Please design the rear cover of a servo motor. It protects the position encoder from water and knocks, and carries the outlet of the signal lead. Datum: shaft axis and the rear shield's joint face, z rearward, y toward the lead side.

The shield offers a spigot 74.96 mm across and 3.5 mm long with a 1 mm O-ring, and M3 threads at (36, -22.5) and (-36, 22.5). The encoder and its wires need radius 34 up to z = 35 and radius 30 up to z = 39. The outlet is 28 mm wide and reaches from 11 mm in front of its screws to 4 mm behind. Its two M2.5 screws stand at x = ±11.3, z = 42, and its lead enters at x = -2, z = 37.8 through a rubber lining 8.5 mm across.

Stay inside the motor's 80 mm square and within z = 60. The cover must come off its tight O-ring without prying. Volume: 20,000 a year.

A closed cup with a flat pad and ears is a natural die casting at this volume. It is A380, parted at the rim, with 0.7° of draft on the cup's outside and 1.3° inside. Only the rim and the 75 mm bore are turned, since they seal and centre.

The walls are about 2.5 mm thick, and 2 mm at the bore. The cup ends at z = 46, and its outer edge is rounded by 10 mm against knocks. Inside, the matching 7.5 mm radius leaves thick metal under the flat pad at the rear corner, and the outlet's blind M2.5 threads lie there without breaking into the room.

The pad is 36 mm wide, so the 28 mm outlet has a flat seat all round the lead's hole.

Two ears, 5 mm thick, reach the shield's threads. Each ear also has an M3 thread at its other corner, over plain shield face. The two cover screws, moved there, push the cover off its O-ring evenly.

The model, in CadQuery:

```python
"""Encoder cover. z runs along the shaft's axis as in the brief, but the shield's joint face lies at z = 91 here."""

from math import cos, hypot, radians, sin, tan
import cadquery as cq

SQUARE = 80
HALF = SQUARE / 2
FLAT = 53  # width of the flat on each side of the motor, whose corners are notched
EDGE_R = 3
NOTCH_R = 5.3
DRAFT = 1.5  # on the ears
STOCK = 0.5  # on cast faces that are turned
COVER_Z = 91
EAR_Z = 96
PAD_Z = 136
END_Z = 137
SCREW_PCD = 85
SCREW_ANGLE = 32  # from the middle of a flat
M3_CLEAR = 3.4
TAPS = {2: (0.4, 1.6), 2.5: (0.45, 2.05), 3: (0.5, 2.5), 4: (0.7, 3.3), 5: (0.8, 4.2), 6: (1, 5)}  # pitch, tap drill
DRILL_POINT = 140
LEAD_IN = 0.5
SMALL_BORE = 75  # fits over the shield's spigot
REAR_BACK_Z = COVER_Z + 4
COVER_D = 79
COVER_DRAFT = 0.7
COVER_CORE_DRAFT = 1.3
COVER_WALL = 2.5
DOME_R = 10
EAR_INSET = 0.2
PAD_W = 36
PAD_TOP = HALF - EAR_INSET
PAD_CORNER_R = 4.5
PAD_EDGE_R = 1.2
LEAD_HOLE_D = 8.5
OUTLET_SCREW_X = 11.3
OUTLET_TAP_DEPTH = 4.6
SIGNAL_Z = 133
SIGNAL_HOLE = (2, -4.2)


def polar(r, angle):
    return r * cos(radians(angle)), r * sin(radians(angle))


def slope(angle):
    return tan(radians(angle))


COVER_SCREWS = [polar(SCREW_PCD / 2, a - SCREW_ANGLE) for a in (0, 180)]
JACK_HOLES = [polar(SCREW_PCD / 2, a + SCREW_ANGLE) for a in (0, 180)]  # the cover's own screws push it off its O-ring here
SIGNAL_SEAT = cq.Plane(
    origin=(0, PAD_TOP - (SIGNAL_Z - COVER_Z) * slope(COVER_DRAFT), SIGNAL_Z),
    xDir=(-1, 0, 0),
    normal=(0, 1, slope(COVER_DRAFT)),
)


def turned(profile):
    """The solid of an (r, z) outline turned about z."""
    return cq.Workplane("XZ").polyline(profile).close().revolve(360, (0, 0, 0), (0, 1, 0))


def drill_depth(size, depth):
    """Full-diameter depth of the drilled hole under a thread."""
    return round(depth + 1.6 * TAPS[size][0], 1)


def tapped(size, depth):
    """A blind thread that goes down from z = 0, with the drilled hole under it."""
    r, deep = TAPS[size][1] / 2, drill_depth(size, depth)
    return turned([(0, 0.5), (size / 2, 0.5), (size / 2, -depth), (r, -depth), (r, -deep), (0, -deep - r / slope(DRILL_POINT / 2))])


BEYOND = SQUARE  # a radius outside every casting
COVER_BORE = [(SMALL_BORE / 2 + LEAD_IN, COVER_Z), (SMALL_BORE / 2, COVER_Z + LEAD_IN), (SMALL_BORE / 2, REAR_BACK_Z), (SMALL_BORE / 2 - 1.5, REAR_BACK_Z + 1.5)]


def cover_casting():
    """As it leaves the die, which parts at the rim."""
    rim, r = COVER_Z - STOCK, COVER_D / 2

    # Dome
    dome = (
        cq.Workplane("XY", origin=(0, 0, rim))
        .circle(r)
        .extrude(END_Z - rim, taper=COVER_DRAFT)
        .faces(">Z")
        .edges()
        .fillet(DOME_R)
    )

    # Two ears, each with a screw and a jacking thread
    outline = (
        cq.Sketch()
        .rect(SQUARE - 2 * EAR_INSET, FLAT - 2 * EAR_INSET)
        .vertices()
        .fillet(EDGE_R - EAR_INSET)
        .reset()
        .circle(r - 0.3)
        .clean()
        .vertices(cq.selectors.BoxSelector((-30, -HALF, -1), (30, HALF, 1)))
        .fillet(NOTCH_R)
        .reset()
    )
    ears = cq.Workplane("XY", origin=(0, 0, rim)).placeSketch(outline).extrude(EAR_Z - rim, taper=DRAFT)

    # Flat pad on the cable side
    pad = (
        cq.Workplane("XY", origin=(0, PAD_TOP + STOCK * slope(COVER_DRAFT) - 10, rim))
        .rect(PAD_W + 0.6, 20)
        .extrude(PAD_Z - rim, taper=COVER_DRAFT)
        .faces(">Z")
        .edges("|Y")
        .fillet(PAD_CORNER_R)
        .faces(">Y")
        .edges("not <Z")
        .fillet(PAD_EDGE_R)
    )

    def beside(e):
        c = e.Center()
        return abs(abs(c.x) - PAD_W / 2) < 0.4 and e.Length() > 20 and hypot(c.x, c.y) < r

    casting = dome.union(ears).union(pad).edges().filter(beside).fillet(1)

    # Room for the encoder, with a bay under the lead's hole
    roof = END_Z - COVER_WALL
    room = (
        cq.Workplane("XY", origin=(0, 0, rim))
        .circle(r - COVER_WALL + 0.1)
        .extrude(roof - rim, taper=COVER_CORE_DRAFT)
        .faces(">Z")
        .edges()
        .fillet(DOME_R - COVER_WALL)
    )
    bay = (
        cq.Workplane("XY", origin=(-SIGNAL_HOLE[0], r - COVER_WALL - 1.3 - 6, roof - 15))
        .placeSketch(cq.Sketch().rect(13, 12).vertices().fillet(2).reset())
        .extrude(13.7, taper=2 * COVER_CORE_DRAFT)
    )
    return casting.cut(room.union(bay))


bore = turned([(0, COVER_Z - 1), (BEYOND, COVER_Z - 1), (BEYOND, COVER_Z), *COVER_BORE, (0, COVER_BORE[-1][1])])
joint = cq.Workplane("XY", origin=(0, 0, COVER_Z))
screws = joint.pushPoints(COVER_SCREWS).circle(M3_CLEAR / 2).extrude(EAR_Z - COVER_Z)
jacks = joint.pushPoints(JACK_HOLES).circle(3 / 2).extrude(EAR_Z - COVER_Z)  # M3

lead_hole = cq.Workplane(SIGNAL_SEAT).workplane(offset=0.5).center(*SIGNAL_HOLE).circle(LEAD_HOLE_D / 2).extrude(-7)
thread = tapped(2.5, OUTLET_TAP_DEPTH).val()
outlet_taps = (
    cq.Workplane(SIGNAL_SEAT)
    .pushPoints([(-OUTLET_SCREW_X, 0), (OUTLET_SCREW_X, 0)])
    .eachpoint(lambda loc: thread.moved(loc), useLocalCoordinates=True)
)

result = cover_casting().cut(bore).cut(screws).cut(jacks).cut(lead_hole).cut(outlet_taps)
```
